Design the roof and rounded tail of a survey boat's lift-off cabin, 60 a year. Datum: x from the bow, y from the centre plane, positive to starboard, z from the ground; mm.

Top at z 418, from x 213 to 1,410, down to z 264 aft. The side walls, 2 mm 5052, join it in a closed seam; their outer faces are at y ±190, tapering 5° inward ahead of x 615, where they bend on a 600 mm radius; their aft corner radius is 133.

- Front window: 3 mm acrylic, bonded under the top, outer face at x 215, corners of 45 mm outside radius.
- Hatch coaming: outside x 690–1,215, y ±140, 26 wide.
- Hatch latches: eight, hooking 14 mm under the opening's edge, up to 48 N each.
- Hatch-stop cord: M4 stud at x 1,058, y 106, pulling about 220 N.
- Hinges: M4 at x 646, y ±87 and ±103.
- Rails: M5 at x 700, 940, 1,180, y ±168.
- M12 fittings on y 0 at x 660, 1,246; on y 50 at x 364, 526. Whip aerial, 6.35: x 1,230, y −125.
- Switch panel: 184 wide, 46° of the tail's arc, centred at 45°.
- Deck screws: M4, y ±120, z 276.

Rain and sun.

Top and tail are one surface, so I make them from one sheet and avoid a seam across the roof. It is 2 mm 5052, which welds well to the side walls. It is laser-cut flat, rolled at the tail to 135 mm outside radius, and powder-coated after welding. The switch panel's window takes 184 of the tail's 380 mm, and the arc would kink beside it in the rolls, so its blank stays in on small tabs until the tail is rolled.

The plan narrows from 380 to about 310 mm at the front, where 47 mm corners round it off. The hatch opening follows the coaming's inner edge, 473 x 228 mm. The cord's stud would fall inside that opening, so a lug 32 mm wide reaches 16 mm into it, with 7 mm radii at its corners. The lug is the weak place: I estimate about 120 MPa there at the cord's 220 N, still to be tested.

Rails and hinges get 6.4 and 5.4 mm holes for clinch nuts, so their screws are driven from above without a nut to hold. The long cut edges are broken by 0.25 mm so that the coating covers them.

The part in build123d (millimetres):

```python
"""Roof."""

import math
from build123d import *

FLOOR_Z = 264
SEAL_GAP = 2
CABIN_X, CABIN_HALF, ROOF_Z, SKIN = (213, 1410), 190, 418, 2
KNUCKLE_X, KNUCKLE_R, TAPER, FRONT_R, TAIL_R = 615, 600, 5, 47, 135
TAIL_AT = (CABIN_X[1] - TAIL_R, 0, ROOF_Z - TAIL_R)
EDGE_BREAK = 0.25  # on the cut edges of the cabin's sheets
TAIL_SCREW_Y, TAIL_SCREW_Z = (-120, 120), 276
RECESS = (98, 184)
RECESS_ANGLE = 46
HATCH_X, HATCH_HALF, HATCH_R, COAMING = (690, 1215), 140, 16, (26, 8)
HINGE_X = HATCH_X[0] - 4
HINGE_Y = 95
LEAF_HOLES = [(40, -8), (40, 8)]
CHECK_X, CHECK_Y, CHECK_LUG = 1058, (106, 86), (32, 8, 7)  # the check cord's studs in roof and hatch; width, reach past the stud and radii of the roof's lug
RAIL_Y = 168
POST_X = (700, 940, 1180)
POSTS = [(x, s * RAIL_Y) for x in POST_X for s in (-1, 1)]
PUCKS, VENTS, WHIP_AT = [(660, 0), (1246, 0)], [(364, 50), (526, 50)], (1230, -125)
UP = (0, 0, 1)
CLEAR = {3: 3.4, 4: 4.5, 5: 5.5, 8: 9}
CLINCH = {4: (5.4, 7.9), 5: (6.4, 8.7)}  # hole, body
CLINCH_STUD = (4, 12)  # thread and hole, length from its flush head


def frame(at, way=UP):
    return Plane(origin=at, z_dir=way).location


def boss(places, d, length, mode=Mode.ADD):
    """Cylinders that rise from the places along their z, or sink if the length is negative."""
    with Locations(*places):
        Cylinder(d / 2, abs(length), align=(Align.CENTER, Align.CENTER, Align.MIN if length > 0 else Align.MAX), mode=mode)


def bore(places, d, length):
    boss(places, d, length, Mode.SUBTRACT)


def outline(points, plane=Plane.XZ):
    with BuildSketch(plane) as s:
        with BuildLine():
            Polyline(*points, close=True)
        make_face()
    return s.sketch


def rounded(w, h, r, at=(0, 0), plane=Plane.XY):
    with BuildSketch(plane) as s:
        with Locations(at):
            RectangleRounded(w, h, r)
    return s.sketch


def folded(points, t, plane, r=None):
    """The section of a bent sheet: points on its middle line, r inside its bends."""
    with BuildSketch(plane) as s:
        with BuildLine():
            FilletPolyline(*points, radius=(r or t) + t / 2)
        trace(line_width=t)
    return s.sketch


def cabin_half(x):
    return CABIN_HALF - max(KNUCKLE_X - x, 0) * math.tan(math.radians(TAPER))


LIP_X = CABIN_X[1] - SKIN - SEAL_GAP
TAIL_FIXINGS = [frame((LIP_X, y, TAIL_SCREW_Z), (1, 0, 0)) for y in TAIL_SCREW_Y]


def hatch_outline(inset=0, z=0):
    return rounded(HATCH_X[1] - HATCH_X[0] - 2 * inset, 2 * (HATCH_HALF - inset), max(HATCH_R - inset, 8), (sum(HATCH_X) / 2, 0), Plane.XY.offset(z))


def tail_sector(r0, r1, half, angle):
    """A cut through the roof's tail, from which a turn by the angle ends as far past the switch panel's middle."""
    start = Plane(Pos(TAIL_AT) * Rot(0, -45 - angle / 2, 0))
    return outline([(r0, -half), (r1, -half), (r1, half), (r0, half)], start)


ROOF_LEAF_FIXINGS, HATCH_LEAF_FIXINGS = ([(HINGE_X + way * x, s * HINGE_Y + y) for s in (-1, 1) for x, y in LEAF_HOLES] for way in (-1, 1))


def roof_opening():
    """A lug for the hatch's check cord stands into it."""
    width, reach, r = CHECK_LUG
    with BuildSketch(Plane.XY.offset(ROOF_Z)) as s:
        add(hatch_outline(COAMING[0]))
        with Locations((CHECK_X, CHECK_Y[0] - reach)):
            Rectangle(width, HATCH_HALF, align=(Align.CENTER, Align.MIN), mode=Mode.SUBTRACT)
        fillet(s.vertices().filter_by(lambda v: abs(v.X - CHECK_X) < width), r)
    return s.sketch


def roof():
    (x0, x1), middle = CABIN_X, SKIN / 2
    with BuildPart() as p:
        extrude(folded([(x0, ROOF_Z - middle), (x1 - middle, ROOF_Z - middle), (x1 - middle, FLOOR_Z)], SKIN, Plane.XZ, TAIL_R - SKIN), CABIN_HALF, both=True)
        with BuildSketch() as plan:
            port = [(x, -cabin_half(x)) for x in (x0, KNUCKLE_X, x1 + 10)]
            Polygon(*port, *[(x, -y) for x, y in reversed(port)], align=None)
            fillet(plan.vertices().group_by(Axis.X)[1], KNUCKLE_R)
            fillet(plan.vertices().group_by(Axis.X)[0], FRONT_R)
        extrude(amount=ROOF_Z + 10, mode=Mode.INTERSECT)
        extrude(roof_opening(), -SKIN, mode=Mode.SUBTRACT)
        revolve(tail_sector(TAIL_R - 10, TAIL_R + 10, RECESS[1] / 2, RECESS_ANGLE), Axis(TAIL_AT, (0, 1, 0)), RECESS_ANGLE, mode=Mode.SUBTRACT)
        for spots, d in ((POSTS, CLINCH[5][0]), (ROOF_LEAF_FIXINGS, CLINCH[4][0]), (PUCKS + VENTS, 12.5), ([WHIP_AT], 6.5), ([(CHECK_X, CHECK_Y[0])], CLINCH_STUD[0])):
            bore([(x, y, ROOF_Z) for x, y in spots], d, -SKIN)
        bore(TAIL_FIXINGS, CLEAR[4], SEAL_GAP + SKIN)
    return p.part


sheet = roof()
t = SKIN

with BuildPart() as p:
    add(sheet)
    skins = p.faces().filter_by(lambda f: 2 * f.area > t * f.outer_wire().length)
    rims = [e for f in skins for wire in f.wires() if wire.length > 60 for e in wire.edges()]
    chamfer([e for e in rims if sum(e.is_same(other) for other in rims) == 1], EDGE_BREAK)

result = p.part
```
